A battery bay hangs under each side of the robot. This part closes one end of it, hangs that end from the frame, and covers the frame's belly up to the next cross tube.

Datum: the bay's underside at its outer end, on the centre line. The bay's floor and two side walls, 2 mm aluminium and 374 mm apart over their outsides, meet it. M8 nuts in the frame rails sit 172 mm each side, 20 and 110 mm beyond the end, with seating faces 378.5 mm up. The cross tube begins 175 mm beyond the end; a deck at 205 mm is the limit.

Bay and pack weigh 30 kg, half of it at this end, with jolts of 3 g. The pack lies off centre, so one rail takes 57 % of that. 40 a year, in rain and mud.

Wall, hanger and belly cover can be one sheet with one bend. The wall is 374 mm wide and rises 378.5 mm; its top folds outward into a flange 185 mm long, which laps 10 mm under the cross tube and carries the four screws.

The jolt puts 15 × 9.81 × 3 = 441 N on this end. The nearer screws are 20 mm from the wall, so the bend sees 8.8 N·m, 5.0 of them at the more loaded rail. If only 60 mm of sheet works there, 2 mm gives a section modulus of 40 mm³ and about 126 MPa, below the 5052's yield of about 190 MPa. The edges softened by welding are to be tested.

It is laser-cut, folded, welded to floor and walls and coated with the bay. The holes are 10 mm for M8, since welded bay and welded frame never match exactly. The two lower corners are rounded by 2 mm.

The model, in CadQuery:

```python
"""Bay end. Origin under its outer face; the flange at the top hangs it from the rails, and closes the pod's belly."""

import cadquery as cq

POD_W = 380
POD_Z = 750
SKIN, SKIN_R = 2, 2  # aluminium sheet and its inside bend radius
COVER_T = 1.5  # hoods, inner panels and leg covers
CLEAR = {3: 3.4, 4: 4.5, 5: 5.5, 6: 6.6, 8: 9, 10: 11, 12: 12.3, 16: 16.3, 22: 22.3}
RIVET_FLANGE = 1.5
TUBE_W = 30
FRAME_X = POD_W / 2 - COVER_T - RIVET_FLANGE
RAIL_X = FRAME_X - TUBE_W / 2
CROSS_Y = 540
BAY_Z, BAY_L = 370, 700
BAY_H = POD_Z - RIVET_FLANGE - BAY_Z
BAY_SCREW_Y = (370, 460)
BAY_REACH = CROSS_Y - 5

plate = (
    cq.Workplane("YZ")
    .moveTo(0, 0)
    .lineTo(0, BAY_H - SKIN - SKIN_R)
    .tangentArcPoint((SKIN_R, BAY_H - SKIN), relative=False)
    .lineTo(BAY_REACH - BAY_L / 2, BAY_H - SKIN)
    .lineTo(BAY_REACH - BAY_L / 2, BAY_H)
    .lineTo(SKIN_R, BAY_H)
    .tangentArcPoint((-SKIN, BAY_H - SKIN - SKIN_R), relative=False)
    .lineTo(-SKIN, 0)
    .close()
    .extrude(FRAME_X, both=True)
)
plate = plate.edges("|Y and <Z").fillet(SKIN)

screws = (
    cq.Workplane("XY", origin=(0, 0, BAY_H))
    .pushPoints([(s * RAIL_X, y - BAY_L / 2) for s in (-1, 1) for y in BAY_SCREW_Y])
    .circle((CLEAR[8] + 1) / 2)
    .extrude(-SKIN)
)

result = plate.cut(screws)
```
